This part closes an air gripper's stack from below. Make 500 a year.

Datum: gripper axis at the top of the plate; z up, y rearward, mm.

- An M8 × 12 screw comes from above, its head seated at z 12.5, and is tightened to 10 N m. The upper member must stop rigidly at z 11.
- An aluminium core with a 15 bore surrounds the axis from z 0.7 to 10.5. A 3 mm dowel at y −11, standing 4.5 high, keeps it from turning.
- Two finger roots, 45° either side of front, 15 out, 15.5 wide and centred 3.35 outboard, press down to z −1. Steel tabs on them, 10 wide, 16 to 17.5 from the axis, reach z −2.5 and pull outward with 26 N each at worst.
- A silicone hub, 41.6 across, stands on the plate round the core, from z 0 to 15. Lips on the fingers hug the plate's rim, 42.1 across inside, down to z −1.7.
- A block stands behind, from y 18.
- 10 mm is free below z 0.
- Alkaline cleaner wets the underside.

The screw needs a thread and the stack needs a hard stop, and one post gives both. I turn plate, post and thread in one chucking from stainless 303, so they run true, and mill the rest afterwards.

The post is 14.96 mm across, for the core's 15 mm bore, and ends at z 11. The first 3 mm of its hole are relieved to 8.4 mm, so the incomplete thread under the screw's head cannot jam before the head seats. About 7 mm of thread still engages. The hole is blind, against splashes, and leaves 1.3 mm at its point.

The disc is 42 mm across and 6 mm thick. Beds 1 mm deep hold the finger roots, and slots 1.8 mm deeper catch the tabs. This leaves 3.2 mm of steel below them. A flat at y 17.7 clears the rear block by 0.3 mm. The dowel hole is reamed to 3 M7, 2.988 to 2.998 mm, and drawn at the middle, 2.993 mm. This gives a 3 m6 pin a press fit of 0.004 to 0.020 mm. In a hole of 2.97 mm the pin would have 0.032 to 0.038 mm of interference, and be likely to gall or upset on its way in.

CAD program (FreeCAD, mm):

```python
"""Lower plate. Here z = 0 is its underside, 6 mm below the brief's datum."""

import math
import FreeCAD as App
import Part
from FreeCAD import Vector

PLATE_D = 42
LOWER_T = 6
HUB_H = 15
UNDER = LOWER_T + HUB_H  # underside of the upper plate
EDGE = 0.4  # broken edges
LEAD_IN = 0.6
PILOT_PLAY = 0.04  # comes off the post's diameter
BOSS_H = 4
SEAL_FACE = 18
BED_START, BED_W, BED_R, BED_DEPTH = 13.6, 15.5, 2.6, 1  # in both plates, for each finger's root
SLOT_L, SLOT_W, SLOT_DEPTH, SLOT_PLAY, SLOT_LEAD_IN = 12.6, 2.8, 1.8, 0.3, 0.3  # in each bed, for the collar's tab
DRILL_POINT = 140
POST_D = 15
POST_TOP = UNDER - BOSS_H  # the rigid stop of the stack
POST_THREAD, POST_DRILL_D, POST_DRILL_DEPTH = 12.5, 6.8, 14.5
RELIEF_D, RELIEF_DEPTH = 8.4, 3  # takes the run-out of the central screw's thread, so that its head seats
PLATE_FLAT = SEAL_FACE - 0.3  # clears the block
DOWEL_D = 3
DOWEL_Y = -11
DOWEL_SUNK = 3.5
DOWEL_PRESS = 0.007  # comes off the hole's diameter: the middle of 3 M7, reamed
SCREW_D = 8
FINGER_ANGLE = 45  # of each finger's X, from straight ahead
PALM_CENTRE, PALM_R = (26, -32.5), 26
PALM_WALL = 3
CHAMBER_BACK = 10.2
CORE_FACE = 15  # the root seats here
CHAMBER_PALM = PALM_CENTRE[1] + PALM_R + PALM_WALL
NECK_Y = (CHAMBER_BACK + CHAMBER_PALM) / 2
FLANGE_T = 1  # behind the collar
COLLAR_T = 1.5
COLLAR_BACK = CORE_FACE + FLANGE_T
COLLAR_FRONT = COLLAR_BACK + COLLAR_T
SLOT_X = COLLAR_FRONT + SLOT_PLAY - SLOT_W / 2
SIDES = (-1, 1)
Z_AXIS = Vector(0, 0, 1)


def finger_point(side, x, y):
    """Where a point of a finger's own frame lies in the gripper's plan."""
    a = math.radians(FINGER_ANGLE)
    return Vector(side * (x * math.sin(a) + y * math.cos(a)), y * math.sin(a) - x * math.cos(a), 0)


def drilled(d, depth):
    """A drilled hole with its point, from z = 0 down."""
    point = d / 2 / math.tan(math.radians(DRILL_POINT / 2))
    hole = Part.makeCylinder(d / 2, depth, Vector(0, 0, -depth))
    return hole.fuse(Part.makeCone(0, d / 2, point, Vector(0, 0, -depth - point)))


def root_bed(side):
    """The bed for a finger's root, alike in both plates. It runs out through the rim, under the lip."""
    bed = Part.makeBox(BED_W, PLATE_D / 2, BED_DEPTH, Vector(-BED_W / 2, -PLATE_D / 4, -BED_DEPTH))
    bed = bed.makeFillet(BED_R, [e for e in bed.Edges if e.BoundBox.ZLength > BED_DEPTH / 2])
    bed = bed.rotated(Vector(0, 0, 0), Z_AXIS, side * FINGER_ANGLE)
    return bed.translated(finger_point(side, BED_START + PLATE_D / 4, NECK_Y))


def tab_slot(side):
    """A slot for a collar's tab, alike in both plates. Its outer flank takes the tab's outward pull."""
    depth = BED_DEPTH + SLOT_DEPTH
    x, r = (SLOT_L - SLOT_W) / 2, SLOT_W / 2
    outline = Part.Wire([
        Part.LineSegment(Vector(-x, -r, 0), Vector(x, -r, 0)).toShape(),
        Part.Arc(Vector(x, -r, 0), Vector(x + r, 0, 0), Vector(x, r, 0)).toShape(),
        Part.LineSegment(Vector(x, r, 0), Vector(-x, r, 0)).toShape(),
        Part.Arc(Vector(-x, r, 0), Vector(-x - r, 0, 0), Vector(-x, -r, 0)).toShape(),
    ])
    slot = Part.Face(outline).extrude(Vector(0, 0, depth)).translated(Vector(0, 0, -depth))
    slot = slot.rotated(Vector(0, 0, 0), Z_AXIS, side * FINGER_ANGLE)
    return slot.translated(finger_point(side, SLOT_X, NECK_Y))


def slot_mouth(part, side, z):
    """The edges of a slot's mouth at that height: their ends are all equally far from its centre."""
    centre = finger_point(side, SLOT_X, NECK_Y) + Vector(0, 0, z)
    reach = math.hypot((SLOT_L - SLOT_W) / 2, SLOT_W / 2)
    return [e for e in part.Edges if all(abs(v.Point.distanceToPoint(centre) - reach) < 1e-3 for v in e.Vertexes)]


post_r = (POST_D - PILOT_PLAY) / 2
plate = Part.makeCylinder(PLATE_D / 2, LOWER_T)
plate = plate.makeChamfer(EDGE, [e for e in plate.Edges if isinstance(e.Curve, Part.Circle)])
post = Part.makeCylinder(post_r, POST_TOP)
post = post.makeChamfer(
    LEAD_IN, [e for e in post.Edges if isinstance(e.Curve, Part.Circle) and abs(e.CenterOfMass.z - POST_TOP) < 1e-3]
)
plate = plate.fuse(post).removeSplitter()
plate = plate.cut(Part.makeBox(PLATE_D + 2, PLATE_D, LOWER_T + 2, Vector(-PLATE_D / 2 - 1, PLATE_FLAT, -1)))

# beds, slots and their lead-ins
for side in SIDES:
    plate = plate.cut(root_bed(side).translated(Vector(0, 0, LOWER_T)))
    plate = plate.cut(tab_slot(side).translated(Vector(0, 0, LOWER_T)))
plate = plate.removeSplitter()
mouths = [e for side in SIDES for e in slot_mouth(plate, side, LOWER_T - BED_DEPTH)]
plate = plate.makeChamfer(SLOT_LEAD_IN, mouths)

sink_r = RELIEF_D / 2 + EDGE
sink_h = sink_r - SCREW_D / 2
top = Vector(0, 0, POST_TOP)
plate = plate.cut(Part.makeCone(SCREW_D / 2, sink_r, sink_h, Vector(0, 0, POST_TOP - sink_h)))
plate = plate.cut(Part.makeCylinder(SCREW_D / 2, POST_THREAD, Vector(0, 0, POST_TOP - POST_THREAD)))
plate = plate.cut(drilled(RELIEF_D, RELIEF_DEPTH).translated(top))
plate = plate.cut(drilled(POST_DRILL_D, POST_DRILL_DEPTH).translated(top))
plate = plate.cut(drilled(DOWEL_D - DOWEL_PRESS, DOWEL_SUNK + 1).translated(Vector(0, DOWEL_Y, LOWER_T)))

result = plate.removeSplitter()
Part.show(result)
```
